The right side housing of our folder needs a top plate, 60 a year. It closes the housing round a moving slide and carries the operator's pendant.

Datum: x outward from the side plate's outer face, y rearward from the bend line. The end walls' inner faces are at y -205 and 585. The outer edge is at x 183, where two cover strips, 8 mm thick and 2 mm below the upper face, are attached.

The slide with its hood moves up and down beside the side plate, out to x 105.5 and, with its screw heads, from y 110.8 to 239.2.

On top stands the pendant's mast: four M10 screws at x 43 and 123, y 448 and 560, and an 8 mm cable at x 117, y 502. Mast, arm and pendant weigh about 41 kg and reach 1185 mm sideways. M6 screws hold a chain shield below, at x 130, y 135 and 215, and a sensor bracket, at x 140, y ±20.

The mast decides the thickness. If all 41 kg hung at full reach, the moment would be 41 x 9.81 x 1.185 = 477 N·m. Across screws 80 mm apart, two of them share 477 / 0.08 = 6 kN, or 3 kN each. A 12 mm plate gives M10 a thread of 1.2 diameters, enough for that, and it also backs the cover strips, which end 10 mm below the upper face.

The plate is S235, 183 x 790 mm, laser cut. A notch 109 mm deep and 134 mm wide lets the slide through, with 2.8 mm beside its screw heads and 3.5 mm outside its hood. Wider gaps would only admit more fingers and dust. Outside the notch 74 mm of plate remain, which join front and rear and hold the shield's screws.

The cable passes through a 25 mm hole. All screws go into threads in the plate itself, so no nuts have to be held inside the housing. They are tapped after welding and stress relief, then the frame is painted.

The model, in OpenSCAD:

```openscad
// Right housing top.

$fn = 96;

SIDES = [-1, 1];
PLATE_IN = 1682;
PLATE_T = 40;
PLATE_OUT = PLATE_IN + PLATE_T;
HOUSING_OUT = 1905;
HOUSING_FRONT = -220;
HOUSING_REAR = 600;
WALL_T = 15;
TOP_T = 12;
INSIDE_FRONT = HOUSING_FRONT + WALL_T;
INSIDE_REAR = HOUSING_REAR - WALL_T;
SLIDE_Y = 175;
SLIDE_W = 120;
// in the housing's top, for the slide and its hood
NOTCH_OUT = 1831;
NOTCH_HALF = SLIDE_W / 2 + 7;
NOTCH_R = 8;
SHIELD_SCREW_X = 1852;
SHIELD_SCREW_Y = 40;
BRACKET_SCREW_X = 1862;
BRACKET_SCREW_Y = 20;
MAST_X = 1805;
MAST_SCREWS = [for (x = [-40, 40], y = [448, 560]) [MAST_X + x, y]];
MAST_CABLE = [MAST_X + 34, 502];

eps = 0.01;

module holes(points, d, depth) {
    for (p = points)
        translate([p[0], p[1], -eps])
            cylinder(d = d, h = depth + 2 * eps);
}

// The notch runs out past the edge at x = 0, so only its inner corners are round.
module notch() {
    wide = NOTCH_OUT - PLATE_OUT;
    translate([-2 * NOTCH_R, SLIDE_Y - NOTCH_HALF])
        offset(r = NOTCH_R)
            offset(delta = -NOTCH_R)
                square([wide + 2 * NOTCH_R, 2 * NOTCH_HALF]);
}

// Notched for the slide and its hood. Its edge at the side plate lies on x = 0.
module housing_top() {
    difference() {
        linear_extrude(TOP_T)
            difference() {
                translate([0, INSIDE_FRONT])
                    square([HOUSING_OUT - PLATE_OUT, INSIDE_REAR - INSIDE_FRONT]);
                notch();
            }
        holes([for (s = SIDES) [BRACKET_SCREW_X - PLATE_OUT, s * BRACKET_SCREW_Y]], 6, TOP_T);
        holes([for (s = SIDES) [SHIELD_SCREW_X - PLATE_OUT, SLIDE_Y + s * SHIELD_SCREW_Y]], 6, TOP_T);
    }
}

difference() {
    housing_top();
    holes([for (p = MAST_SCREWS) [p[0] - PLATE_OUT, p[1]]], 10, TOP_T);
    holes([[MAST_CABLE[0] - PLATE_OUT, MAST_CABLE[1]]], 25, TOP_T);
}
```
